Five rods brace the legs of each dining chair, and the customer must be able to put any of them in any of the five places. Each lies between two blind sockets, 18 mm in diameter, with flat floors 370 mm apart. At each side of the chair, one rod lies 99 mm straight above another. The sockets are at least 15 mm deep on the axis, though one side may be 3 mm less. The rod has to push and pull between the legs with up to 700 N, an estimate, and must not turn. In front, heels rest on it with 200 N at the middle of a 334 mm clear span. The customer has a cross-head screwdriver, and no fastener may show in a standing chair. That makes 100,000 a year.

One moulded beech rod, 17.8 mm thick and 370 mm long, serves every place. The ends are parallel, with 0.2 mm of play and a 1.5 mm chamfer to lead them in, and they bear squarely on the socket floors, so push goes straight into the leg.

Pull needs a fastener. A 3.5 × 40 screw goes in at each end from the underside, at 35° to the rod. It leaves the rod about 7 mm from the end, inside even the shallowest socket, and has some 15 mm left to bite into the leg. It also draws the rod home and stops it turning. A 7.5 mm recess hides the head. Straight under the upper side rods, though, a screwdriver in line with the screw would meet the rod below after about 125 mm, and a common one is some 200 mm long. These two rods therefore lie turned by 25° about their length, with their recesses toward the middle of the chair. The screwdriver then passes the lower rod's axis at 99 × sin 25°, or some 40 mm, which leaves about 30 mm beside that rod for half the handle and the fingers. The recesses still face down, out of sight. The designers of the front legs and the back posts are asked to turn the screws' pilot holes at the upper side sockets by the same 25°; the rod is the same in every place. How much pull the screws hold is still to be tested.

Heels give 200 × 334 / 4 = 16,700 N·mm on 554 mm³, or 30 MPa. The recesses lie near the ends, where bending is small. Both slanted holes are drilled in one jig, on the same side.

CAD program (FreeCAD, mm):

```python
"""Stretcher."""

import math

import FreeCAD as App
import Part
from FreeCAD import Vector

ROD_D = 18
ROD_L = 370  # one rod serves the front and all four side places: the legs' sockets take up the difference
ROD_PLAY, ROD_CHAMFER = 0.2, 1.5  # the ends are parallel; the chamfer leads in, and the end bears on the socket's flat floor
ROD_HEAD_IN, ROD_HEAD_DOWN, ROD_SLANT = 27, 5, 35  # a screw runs up through each end from the underside, and draws it home
ROD_SCREW_HOLE = 4
ROD_RECESS = 7.5


def point_of(d):
    """The length of a twist drill's point."""
    return d / 2 / math.tan(math.radians(118 / 2))


def make_rod(length):
    rod = Part.makeCylinder((ROD_D - ROD_PLAY) / 2, length)
    rims = [e for e in rod.Edges if isinstance(e.Curve, Part.Circle)]
    return rod.makeChamfer(ROD_CHAMFER, rims)


# the recess, its drill point and the screw's hole, with the screw's head at the origin
point_end = point_of(ROD_SCREW_HOLE) - point_of(ROD_RECESS)
hole_end = -ROD_HEAD_IN - ROD_SCREW_HOLE
recess = Part.makeCylinder(ROD_RECESS / 2, ROD_D)
drill_point = Part.makeCone(ROD_SCREW_HOLE / 2, ROD_RECESS / 2, -point_end, Vector(0, 0, point_end))
screw_hole = Part.makeCylinder(ROD_SCREW_HOLE / 2, point_end - hole_end, Vector(0, 0, hole_end))
hole = (
    recess.fuse([drill_point, screw_hole])
    .rotated(Vector(0, 0, 0), Vector(1, 0, 0), ROD_SLANT)
    .translated(Vector(0, -ROD_HEAD_DOWN, ROD_HEAD_IN))
)
far_hole = hole.rotated(Vector(0, 0, ROD_L / 2), Vector(0, 1, 0), 180)

result = make_rod(ROD_L).cut(hole).cut(far_hole)
Part.show(result)
```
